A battery-driven warehouse robot steers with a fork that carries two 200 mm wheels, one on each side, and this part joins the wheels to the fork. Measured from the middle, the fork's two cheeks stand at 27 to 35 mm on either side, each with a round hole of 25.25 mm. Each wheel, centred at 150 mm, turns on two 6204 bearings (20 mm bore, 14 mm wide) at 127 to 141 and 156 to 170 mm, with a loose spacer between them, and the bearing rings must be clamped from the outer end. The part stands still; it carries about 1,000 N in all, which one wheel may take alone over a sill, with shocks of twice that. Indoors, dusty; 300 a year.

One straight bar through both cheeks keeps the wheels in line, and welding it there needs no further fixing. The worst section is at a cheek's outer face: 2,000 N at 115 mm is 230 Nm, and a 25 mm bar (1,534 mm³) sees 150 MPa. S355 carries that and welds well.

Bright bar of 25 mm fits the cheek holes as it comes, so only the ends are turned. Each has a 20 mm seat from 127 mm outward, and the step is the shoulder for the inner bearing. At that step the lever is only 23 mm, so the thinner seat sees about 59 MPa.

The bar ends at 169.7 mm, 0.3 mm short of the outer bearing's face. A washer and screw therefore press on the bearing ring and not on the bar. An M8 thread, 18 mm deep, takes that screw at each end.

The part in CadQuery (millimetres):

```python
"""Front axle."""

import cadquery as cq

FRONT_BEARING_Y = (127, 156)  # 6204

seat, end = FRONT_BEARING_Y[0], FRONT_BEARING_Y[1] + 13.7
edge = 0.5

axle = (
    cq.Workplane("XY")
    .cylinder(2 * end, 20 / 2)
    .faces("<Z or >Z")
    .edges()
    .chamfer(edge)
    .union(cq.Workplane("XY").cylinder(2 * seat, 25 / 2))
)
for side in ("<Z", ">Z"):
    axle = axle.faces(side).workplane().hole(8, 18)

result = axle
```
